In an electric cylinder with 150 mm of stroke, this rod carries up to 3.5 kN, push or pull, from a nut carrier to a rod end; twelve are needed a year. From the carrier's face as datum, the carrier has an M22 × 1.5 thread 18 mm deep, and the rod end's face lies at 259 mm, with an M20 × 1.5 stud 14 mm long pointing back into the rod. The rod slides in a bronze bush of nominally 25 mm bore and past a polyurethane wiper. A turning 16 mm screw, with a 16.6 mm plastic support on its tip, reaches up to 158 mm inside it.

The screw must disappear inside the rod, so the rod is a tube. A 17 mm bore guides the 16.6 mm support and clears the screw.

Precision tube in C45 is threaded at both ends, ground to 24.9 mm and hard-chromed. The chrome and the pressed-in bush use up part of that 0.1 mm and leave a close running fit. The hard surface suits bronze and wiper.

The lower stub is M22 × 1.5, 16 mm long, so the shoulder seats before the thread bottoms. The upper thread is M20 × 1.5, 16 mm deep, for the 14 mm stud, and leaves 2.4 mm of wall.

The weakest section is the stub's run-out groove, 19.8 mm outside and 17 mm inside: 3,500 N / 81 mm² = 43 MPa.

The part in CadQuery (millimetres):

```python
"""Piston rod."""

import cadquery as cq

LEG_L = 627  # joint centre to joint centre, as drawn
STROKE_IN = 52
LEAD_IN = 0.5  # chamfer of seats and spigots
FINE = 1.5  # pitch of the rod's threads
FOOT_FORK = (34, 53, (38.5, 47.5), 8)  # from the joint centre: block's face, block's end, rows of screws, screws to each side
HOUSING_Z = FOOT_FORK[1]
HOUSING_H = 35
PLATE_Z, PLATE_T = HOUSING_Z + HOUSING_H, 10
PLATE_TOP = PLATE_Z + PLATE_T
BLOCK_H = 30
BLOCK_SPIGOT = 4
BARREL_Z = PLATE_TOP + BLOCK_H
NUT_L = 30
BUMPER_T = 10
NUT_Z = BARREL_Z + BLOCK_SPIGOT + BUMPER_T + STROKE_IN
CARRIER_Z = NUT_Z + NUT_L
CARRIER_L = 60
ROD_THREAD, ROD_THREAD_L, ROD_END_THREAD, ROD_END_TAP = 22, 16, 20, 16
ROD_Z, ROD_D, ROD_BORE = CARRIER_Z + CARRIER_L, 25, 17
RELIEF_W, RELIEF_DEPTH = 3, 1.1  # run-out of the fine threads
ROD_TOP = LEG_L - 84


def fine_stub(thread, length):
    """Outside of a threaded stub below z = 0, from its tip to the floor of its run-out."""
    r = thread / 2
    return [(r - RELIEF_DEPTH, -length), (r, RELIEF_DEPTH - length), (r, -RELIEF_W), (r - RELIEF_DEPTH, -RELIEF_W), (r - RELIEF_DEPTH, 0)]


ROD_L, ROD_RUN_D = ROD_TOP - ROD_Z, ROD_D - 0.1  # leaves 0.04 of play after the chrome and the bush's press fit
ROD_END_BORE_L = ROD_END_TAP + 3 * FINE

r = ROD_RUN_D / 2
rod = (
    cq.Workplane("XZ")
    .polyline([(ROD_BORE / 2, -ROD_THREAD_L), *fine_stub(ROD_THREAD, ROD_THREAD_L), (r, 0), (r, ROD_L - LEAD_IN), (r - LEAD_IN, ROD_L), (ROD_BORE / 2, ROD_L)])
    .close()
    .revolve(360, (0, 0), (0, 1))
    .faces(">Z").workplane()
    .hole(ROD_END_THREAD, ROD_END_TAP)
    .faces(">Z").workplane()
    .hole(ROD_END_THREAD - FINE, ROD_END_BORE_L)
)

result = rod
```
